In a robot's gripper tool, this upright member carries a gripping head at its lower end and slides 300 mm up and down. Heights count from that lower end. Two steel guide rails, 15 mm wide and 530 mm long, lie on opposite faces 80 mm apart, from height 139 to 669, with M4 screws every 60 mm. The lift cylinder's bracket sits on a third face, with four M6 screws 40 mm apart across, at heights 28 and 56. A hose guard takes the fourth face, with M6 screws at 174, 324, 484 and 634. The head's foot plate is held from below by two M8 screws 40 mm apart, and a seat in it takes the member's lowest 4 mm. About 11 kg hangs there, centred 250 mm below the end, and is accelerated sideways by 5 m/s². Lowered, the member stays upright and the guide blocks hold it at height 513; raised, they hold it at height 213, and the robot may tilt it by up to 45°. Twelve are needed a year.

Every neighbour wants threads along a straight face, so I take slotted 40 × 80 profile and saw it to 680 mm, which leaves 11 mm above the rails. Slot nuts then replace 26 tapped holes, and the rails can be shifted until they run true.

The 80 mm depth sets the rail faces. Each 40 mm face has one slot on its middle for a rail. Each 80 mm face has two slots 40 mm apart, which suit the bracket's four screws, and the guard uses one of them.

Sideways the load gives 11 × 5 × 0.76 = 42 N·m at the guide blocks when the member is lowered. Raised and tilted by 45°, its weight adds 9.81 × sin 45° = 6.9 m/s², which makes 11 × (5 + 6.9) × 0.463 = 61 N·m. On the weaker axis, with a section modulus of about 8.5 cm³, that is 7 MPa, so stiffness and joints matter more than strength.

The only machining is at the lower end: the two 6.8 mm cores are tapped M8, 24 mm deep, for the foot's screws.

The model, in CadQuery:

```python
"""Column."""

import cadquery as cq

CELL, PROFILE_R, CORE = 40, 4, 6.8
SLOT, SLOT_LIP, SLOT_ROOM, SLOT_FLANK, SLOT_DEEP = 8, 4.5, 21, 8, 12.2
PROFILE_WALL, CORNER_VOID = 1.5, 6.5
COLUMN_TOP, FOOT_TOP, COLUMN_THREAD = 156, -520, 24
COLUMN_SEAT = 4
COLUMN_L = COLUMN_TOP - FOOT_TOP + COLUMN_SEAT


def fourfold(quarter):
    """The corners of a shape that is symmetric both ways, from those of its first quarter."""
    upper = [*quarter, *[(-x, y) for x, y in quarter[::-1]]]
    return [*upper, *[(x, -y) for x, y in upper[::-1]]]


def profile_cores(cells):
    return [(0, (k - (cells - 1) / 2) * CELL) for k in range(cells)]


def profile_rim(cells):
    """The outline of a profile 40 wide and so many cells high, with sharp corners."""
    w, h, neck = CELL / 2, cells * CELL / 2, SLOT_ROOM / 2 - (SLOT_DEEP - SLOT_FLANK)
    flank = [(SLOT / 2, 0), (SLOT / 2, SLOT_LIP), (SLOT_ROOM / 2, SLOT_LIP), (SLOT_ROOM / 2, SLOT_FLANK), (neck, SLOT_DEEP)]
    groove = [*[(-a, d) for a, d in flank], *flank[::-1]]
    half = [*[(w - d, y + a) for _, y in profile_cores(cells) for a, d in groove], (w, h), *[(-a, h - d) for a, d in groove], (-w, h)]
    return [*half, *[(-x, -y) for x, y in half]]


def profile(cells, length):
    w, h = CELL / 2, cells * CELL / 2
    far = CORNER_VOID + PROFILE_WALL
    inset = PROFILE_WALL + CORNER_VOID / 2
    bar = (
        cq.Workplane("XY")
        .polyline(profile_rim(cells))
        .close()
        .extrude(length)
        .edges("|Z and (>X or <X) and (>Y or <Y)")
        .fillet(PROFILE_R)
    )
    corners = (
        cq.Workplane("XY")
        .rarray(2 * (w - inset), 2 * (h - inset), 2, 2)
        .rect(CORNER_VOID, CORNER_VOID)
        .extrude(length)
        .edges("|Z")
        .fillet(1)
    )
    bar = bar.cut(corners)
    if cells > 1:
        middle = (
            cq.Workplane("XY")
            .polyline(fourfold([(w - PROFILE_WALL, far), (11.5, far), (5, 14.5)]))
            .close()
            .extrude(length)
            .edges("|Z and (>X or <X or >Y or <Y)")
            .fillet(1)
        )
        bar = bar.cut(middle)
    return bar.faces(">Z").workplane(origin=(0, 0, 0)).pushPoints(profile_cores(cells)).hole(CORE)


column = (
    profile(2, COLUMN_L)
    .faces("<Z")
    .workplane(origin=(0, 0, 0))
    .pushPoints(profile_cores(2))
    .hole(8, COLUMN_THREAD)
)

result = column
```
